- What it does: packs the space beside a steel tang inside an aluminium tube, so that the tang cannot rock through the tube's thickness.
- Datum: the tube's mouth, distances inward.
- Tube bore: 20.9 × 10.1 mm. Its wide walls are flat only over the middle 11 mm; toward the corners they fall back by up to 0.8 mm, to clear the tang's corners. The tang, 21 mm wide and 5 mm thick, lies against one wide wall and reaches 81 mm in.
- The filler travels in with the tang when the tube is pressed over both, and must not shift on it.
- Tang holes free for locating: 6.5 mm, at 51 and 69 mm.
- Two 4 mm rivets pass through tube, filler and tang at 11 and 30.5 mm, and squeeze the filler when set.
- The tang's edges carry the arm's main bending; the filler does not.
- Damp, -10 to 40 °C.
- 80,000 pieces a year.

The tang leaves 5.1 mm of the bore's depth. The filler is 5.14 mm thick, so it goes in with a slight squeeze and takes up the play. Glass-filled nylon (PA6-GF30) stands that squeeze and the setting of the rivets, and moulds in a plain open-and-shut tool.

At 20.5 mm wide it leaves the bore's sides to the tang. It is as long as the tang's 81 mm. Two 6.2 mm pegs, 3 mm long, drop into the tang's holes and carry the filler along during pressing. A short lead-in on the far end starts it into the bore.

A solid block would sink as it cooled, so the back is pocketed to a 2.2 mm floor with 2 mm walls. Round bosses at the rivets and pegs, joined to the sides by 1.6 mm ribs, carry the squeeze across. The side walls lie where the bore falls back, and carry none of it. The pegs are hollow too, so that they do not sink.

CAD program (FreeCAD, mm):

```python
"""Tang filler.

The tube's mouth is at y = 0 and inward is -Y; the tang's face is at z = 0, with the pegs below it.
TANG_LENGTH, PEGS_AT, RIVETS_AT and INNER_AT (the tube's mouth) count from the tang's shoulder, 7 mm outside the mouth.
"""

import math

import FreeCAD as App
import Part
from FreeCAD import Vector

PLATE, PLATE_GAP = 5, 0.1  # the tang's thickness, and an allowance for paint and grease; the bore is two such plates and the allowance deep
TANG_WIDTH = 21
TANG_LENGTH = 88
PEGS_AT = (58, 76)
PEG_D = 6.2
PEG_LENGTH = 3
BORE_DEPTH = 2 * PLATE + PLATE_GAP
INNER_AT = 7
RIVETS_AT = (18, 37.5)
RIVET_HOLE = 4.2
CRUSH = 0.04
RIVET_Z = [INNER_AT - down for down in RIVETS_AT]
FILLER_WIDTH, FILLER_LENGTH, FILLER_THICK, FILLER_WALL = TANG_WIDTH - 0.5, TANG_LENGTH - INNER_AT, BORE_DEPTH - PLATE + CRUSH, 2
FILLER_LEAD = 1.5  # the lead-in reaches full height on the end wall, which meets the bore's flat first

rivets, pegs = [(0, z) for z in RIVET_Z], [(0, INNER_AT - down) for down in PEGS_AT]


def outline(inset, z):
    """The filler's rounded outline at height z, drawn in by inset."""
    dx, dy = FILLER_WIDTH / 2 - 1, FILLER_LENGTH / 2 - 1
    arcs = [
        Part.makeCircle(1 - inset, Vector(x, y - FILLER_LENGTH / 2, z), Vector(0, 0, 1), start, start + 90)
        for x, y, start in ((dx, dy, 0), (-dx, dy, 90), (-dx, -dy, 180), (dx, -dy, 270))
    ]
    edges = []
    for arc, following in zip(arcs, arcs[1:] + arcs[:1]):
        edges += [arc, Part.makeLine(arc.valueAt(arc.LastParameter), following.valueAt(following.FirstParameter))]
    return Part.Wire(edges)


taper = FILLER_THICK * math.tan(math.radians(1.5))
filler = Part.makeLoft([outline(0, 0), outline(taper, FILLER_THICK)], True, True)

lead_in = Part.Face(Part.makePolygon([
    Vector(-FILLER_WIDTH, -FILLER_LENGTH, FILLER_THICK - 0.8),
    Vector(-FILLER_WIDTH, FILLER_LEAD - FILLER_LENGTH, FILLER_THICK),
    Vector(-FILLER_WIDTH, -FILLER_LENGTH, FILLER_THICK),
    Vector(-FILLER_WIDTH, -FILLER_LENGTH, FILLER_THICK - 0.8),
])).extrude(Vector(2 * FILLER_WIDTH, 0, 0))

floor = FILLER_WALL + 0.2
pocket_depth = FILLER_THICK - floor
posts = [
    Part.makeCylinder(RIVET_HOLE / 2 + FILLER_WALL, pocket_depth, Vector(x, y, floor))
    for x, y in rivets + pegs
]
ribs = [
    Part.makeBox(FILLER_WIDTH, 1.6, pocket_depth, Vector(x - FILLER_WIDTH / 2, y - 0.8, floor))
    for x, y in rivets + pegs
]
pockets = Part.makeBox(
    FILLER_WIDTH - 2 * FILLER_WALL,
    FILLER_LENGTH - 2 * FILLER_WALL,
    pocket_depth,
    Vector(FILLER_WALL - FILLER_WIDTH / 2, FILLER_WALL - FILLER_LENGTH, floor),
)
uprights = [e for e in pockets.Edges if abs(e.Vertexes[0].Z - e.Vertexes[1].Z) > 1]
pockets = pockets.makeFillet(1.5, uprights).cut(posts).cut(ribs)

peg_pins = [Part.makeCylinder(PEG_D / 2, PEG_LENGTH, Vector(x, y, -PEG_LENGTH)) for x, y in pegs]

holes = [
    Part.makeCone(RIVET_HOLE / 2 - 0.1, RIVET_HOLE / 2 + 0.1, PEG_LENGTH + FILLER_THICK, Vector(x, y, -PEG_LENGTH))
    for x, y in rivets + pegs
]

result = filler.cut(lead_in).cut(pockets).fuse(peg_pins).cut(holes).removeSplitter()
Part.show(result)
```
